On a felling head, the saw motor stands on a round seat below the head's frame. This part surrounds the motor and ties the seat to the structure.

- Datum: the motor's axis and the seat's top face.
- The seat is 160 mm in diameter.
- The saw box's roof plate, 27 to 33 mm up, has a 160.2 mm hole that is welded to this part. The plate's edge leaves about a quarter of the hole open, from the front round to one flank.
- Two beams stand on the roof and end against this part. Their tops are 96 mm up.
- The motor's flange is 133 mm long and 96 mm wide. Above it, the 74 mm wide housing leans 40° to the rear and must be lowered in from above.
- Loads: up to 320 Nm from the swinging saw bar, 37 Nm from the chain, and knocks from stems at the front.
- 60 a year.

A closed tube would block the motor's leaning housing, so the wall covers 250° and leaves 110° open to the rear. At the inner face the gap is 121 mm wide, which lets the 74 mm housing through with over 20 mm on each side. The front and flanks, where stems strike, stay closed.

The part is a strip of 6 mm S355, cut and rolled to 160 mm outside diameter. That matches the seat and fits the roof's hole with a gap of 0.1 mm for welding, wherever the plate surrounds it. The inside measures 148 mm, so the 133 mm flange has 7.5 mm at each end.

It is 96 mm high, level with the tops of the beams, so they can be welded to it over their full height. Rolling suits 60 a year, since it needs no special tool and wastes less than cutting a window in thick tube.

The part in CadQuery (millimetres):

```python
"""Motor pot. Rolled, and open toward the rear (+X) for the motor's leaning housing."""

import cadquery as cq

GRIP_Z = 340                                    # height of the middle plane between the frame's two plates
FRAME_T = 10
FRAME_GAP = 112                                 # from the middle plane to each plate
FRAME_OUT = FRAME_GAP + FRAME_T
POT_R, POT_T, POT_OPEN = 80, 6, 55
SEAT_Z, SEAT_T = 108, 14
MOTOR_Z = SEAT_Z + SEAT_T

pot = (
    cq.Workplane("XZ")
    .moveTo(POT_R - POT_T, 0)
    .rect(POT_T, GRIP_Z - FRAME_OUT - MOTOR_Z, centered=False)
    .revolve(360 - 2 * POT_OPEN, (0, 0, 0), (0, 1, 0))
    .rotate((0, 0, 0), (0, 0, 1), POT_OPEN)
)

result = pot
```
